- Holds a 1.35 kg battery in a robot and closes the opening behind it. It comes off at every swap, by hand and in gloves.
- Datum: the battery's centre line, on the outer face of the robot's back.
- The opening is 82 mm wide and 52 mm high, centred on the datum.
- The battery measures 80 x 50 mm; its end lies 3 mm inside the face.
- Threads: two M3 inserts, 48 mm to each side and 17.6 mm above the centre. The screws are knurled, with 12 mm heads.
- Take 5 g for jolts on site, so 66 N pushing outward.
- Sunlight, dust, splash.
- 60 a year.

The door is a 3 mm plate, 108 x 62 mm, that overlaps the opening on all sides. On its back an 80 x 50 mm pad, 3 mm thick, enters the opening and rests against the battery, so the pack can't work loose from its contacts.

The screws sit 17.6 mm above the battery's centre. A jolt therefore also levers the plate's top edge against the robot's back, 13.4 mm above the screws: 66 x 17.6 / 13.4 = 87 N. Each screw then carries (66 + 87) / 2 = 77 N, which is little for M3. The lower edge has no screw and may lift slightly under a jolt.

ASA stands the weather. Printed on its outer face, the door needs no supports, as the pad simply builds on the plate. The outer rim has a 1 mm chamfer, and the corners have a 6 mm radius.

CAD program (CadQuery, mm):

```python
"""Battery door. The origin is the brief's datum; z points out of the robot's back and y points down."""

import cadquery as cq

SIDES = (1, -1)
CLEAR = {3: 3.4, 4: 4.5, 5: 5.5, 6: 6.6}
WALL = 2.4
TUB_BOTTOM = 98
TUB_REAR = 110
SHEET = 3
FLOOR_Z = TUB_BOTTOM + SHEET
BATTERY = (80, 165, 50)
BATTERY_REAR = 107
DOOR, DOOR_SCREW = (108, 3, 62), (48, 146)

BATTERY_Z = FLOOR_Z + WALL + BATTERY[2] / 2
DOOR_SCREWS = [(s * DOOR_SCREW[0], DOOR_SCREW[1]) for s in SIDES]


def make_battery_door():
    pad = cq.Workplane("XY").rect(BATTERY[0], BATTERY[2]).extrude(BATTERY_REAR - TUB_REAR)
    return (
        cq.Workplane("XY")
        .rect(DOOR[0], DOOR[2])
        .extrude(DOOR[1])
        .edges("|Z")
        .fillet(6)
        .faces(">Z")
        .edges()
        .chamfer(1)
        .union(pad)
        .faces(">Z")
        .workplane(origin=(0, 0, DOOR[1]))
        .pushPoints([(x, BATTERY_Z - z) for x, z in DOOR_SCREWS])
        .hole(CLEAR[3])
    )


result = make_battery_door()
```
